Four bare copper bars carry a generator's output, 480 V and 376 A, through its terminal housing. This board holds them apart and off the steel.

Zero is the board's centre.
- The bars lie across its top. Each is 40 mm wide, 10 mm thick and 2.4 kg, with centres 35 and 105 mm either side of zero. Each has two 9 mm holes, 60 mm to front and back.
- Two steel stands carry the board. Their tops are 200 mm deep, run from 175 to 223 mm left and right, and have 9 mm holes at 195 mm, 70 mm to front and back.
- There is room for 500 x 260 mm.

Live parts need 8 mm through air and 14 mm over surfaces. A short circuit is estimated at 3.2 kA, with a first peak of 8 kA. Neighbouring bars then push apart with 2e-7 x 8,000² / 0.07 = 183 N per metre, over a run of 0.53 m.

The housing is warm and keeps out rain, but not damp. 150 a year.

Insulation comes first here, and strength second. GPO-3, a glass-filled polyester laminate, gives both in one flat plate. It is milled to outline and drilled, which needs no mould for 150 a year.

The plate is 440 x 200 x 15 mm. Its length reaches over both stands, and its depth gives each bar two bolts 120 mm apart, so a spanner on a cable joint can't swivel the bar.

The bars lie 30 mm apart, against the 14 mm needed over a surface. From the outer bars to the heads of the stands' bolts it is over 60 mm.

A fault pushes a bar sideways with 183 x 0.53 = 97 N, shared by its bolts. The four bars weigh 94 N. If all of that hung in the middle of the 350 mm between the stands, it would give 94 x 350 / 4 / 6,825 mm3 = 1.2 MPa across a row of holes.

All twelve holes are 9 mm for M8, so one drill makes them.

CAD program (CadQuery, mm):

```python
"""Terminal board. Zero is the middle of its underside; the bars lie on the face at z = 15."""

import cadquery as cq

CLEAR = {4: 4.5, 5: 5.5, 6: 6.6, 8: 9, 10: 11, 12: 13.5, 16: 17.5}
POLE_PITCH = 70
BOARD = (440, 200, 15)
BOARD_CORNER = 8
STAND_SPAN = 390

board = (
    cq.Workplane("XY")
    .box(*BOARD, centered=(True, True, False))
    .edges("|Z")
    .fillet(BOARD_CORNER)
    .faces(">Z")
    .workplane(origin=(0, 0, 0))
    .rarray(STAND_SPAN, 140, 2, 2)
    .hole(CLEAR[8])
    .faces(">Z")
    .workplane(origin=(0, 0, 0))
    .rarray(POLE_PITCH, 120, 4, 2)
    .hole(CLEAR[8])
)

result = board
```
